- A lit window in the side pod of a toy car, one on each side. It also stops a lamp board from sliding up out of its rails.
- Datum: the axis of a 2.6 mm tapping screw and the pod's inner face, on which the piece bears from inside.
- Window: 33 mm wide, centred on the screw, from 9 to 22 mm above it, and 3 mm deep to the outside. One upper corner is cut off by 4 x 4.5 mm: on one pod the left, on the other the right.
- Lamp board: 12 mm wide, centred; top edge 18 mm above the screw; its faces lie 5.0 and 6.6 mm behind the datum face.
- The hull wall is about 12 mm behind the datum face.
- Load: about 2 N from the board in a fall.
- Must pass cyan light and survive knocks.
- 120,000 a year.

Polycarbonate tinted cyan passes the light and takes knocks without cracking. I mould it as one 1.5 mm plate that overlaps the window by 1 to 1.5 mm and narrows down to a single 2.9 mm screw hole.

Three bars, 7 mm wide and 10 mm apart, stand 3 mm out of the plate and end flush with the pod's outside. Their sides lean 15 degrees. They keep clear of both upper corners, and the whole piece is symmetrical, so one mould serves left and right. Solid bars would be 4.5 mm thick with the plate, three times the plate alone, and would sink or hold bubbles that show in the light. So each bar is cored 3 mm deep from behind, which leaves walls of 1.5 mm. The middle core runs on through the ledge described below and parts it into two tabs, each about 1.6 mm wide at its root; if it stopped under the ledge, the bar's upper end would stay 3 mm thick and sink. The tabs still hold the board: 1 N at the tip of each, 5.1 mm from the plate, makes about 9 MPa at its root, and polycarbonate yields at about 60 MPa.

Behind the plate, a ledge 8 mm wide reaches back 6.6 mm, over the full thickness of the lamp board. With its draft it sits 0.3 mm above the board's edge, so the board cannot climb out, and no screw is needed for it. The ledge stops more than 5 mm short of the hull wall.

The model, in OpenSCAD:

```openscad
/* Pod lens. About its screw; z points outward from the face that bears on the pod. Its ledge keeps the lamp board down in its rails. */

$fn = 96;
EPS = 0.01;

THIN = 1.5;
DRAFT = 1.0;
GAP = 0.2;
CLEAR = 2.9;
BOARD = 1.6;
LAMP_BOARD = [-4, 18, -6, 6];  // about the lens's screw: first the heights, then the width
POD_WINDOW = [71, 84];  // its lower and upper edge
POD_BAR_XS = [-11.5, -1.5, 8.5];
POD_BAR_W = 7;
POD_LENS_Y = 57.5;
POD_LAMP_AT = [-1.5, 62];
POD_LAMP_Y = 52.5;

bottom = POD_WINDOW[0] - POD_LAMP_AT[1];
top = POD_WINDOW[1] - POD_LAMP_AT[1];
ledge = LAMP_BOARD[1] + GAP;

bar_h = top - bottom - 1.2;
bar_y = (bottom + top) / 2 - 0.3;
bar_r = 2.8;
bar_rise = 3;
bar_draft = 15;

// The arc that rounds corner p, on the way from a to b, counterclockwise.
function turn(a, p, b, r, steps = 24) =
    let (
        u = (a - p) / norm(a - p),
        v = (b - p) / norm(b - p),
        half = acos(u * v) / 2,
        centre = p + (u + v) / norm(u + v) * r / sin(half),
        first = p + u * r / tan(half) - centre,
        start = atan2(first[1], first[0]),
        sweep = 180 - 2 * half
    )
    [for (i = [0:steps])
        let (angle = start + sweep * i / steps)
        centre + r * [cos(angle), sin(angle)]];

// An outline and its mirror image across the second axis.
function paired(half) = concat(
    half,
    [for (i = [len(half) - 1:-1:0]) [-half[i][0], half[i][1]]]
);

module plate() {
    foot = [4, -3.5];
    neck = [5, bottom - 3.5];
    side = [18, bottom - 1];
    head = [18, top + 1];

    translate([0, 0, -THIN])
        linear_extrude(THIN)
            polygon(paired(concat(
                turn([-foot[0], foot[1]], foot, neck, 2),
                [neck, side],
                turn(side, head, [-head[0], head[1]], 2)
            )));
}

// A tab that narrows by the draft toward its end.
module tab() {
    size = [4 - 2.4, THIN];
    length = -1 - (POD_LAMP_Y - BOARD - POD_LENS_Y);
    narrowing = 2 * length * tan(DRAFT);

    translate([(2.4 + 4) / 2, ledge + THIN / 2, -1])
        mirror([0, 0, 1])
            linear_extrude(length, scale = [1 - narrowing / size[0], 1 - narrowing / size[1]])
                square(size, center = true);
}

// The leaning bars, from the given height up.
module bars(start, inset = 0) {
    r = bar_r - inset;

    for (x = POD_BAR_XS)
        translate([x - POD_LAMP_AT[0], bar_y, start - EPS])
            hull()
                for (sx = [-1, 1], sy = [-1, 1])
                    translate([sx * (POD_BAR_W / 2 - bar_r), sy * (bar_h / 2 - bar_r), 0])
                        cylinder(
                            h = bar_rise + EPS,
                            r1 = r + EPS * tan(bar_draft),
                            r2 = r - bar_rise * tan(bar_draft)
                        );
}

difference() {
    union() {
        plate();
        // the ledge is two tabs, and the middle bar's core passes between them
        tab();
        mirror([1, 0, 0]) tab();
        bars(0);
    }
    translate([0, 0, -6]) cylinder(h = 7, d = CLEAR);
    // the cores lean as the bars do, and leave walls as thick as the plate
    bars(-THIN, 1.15);
}
```
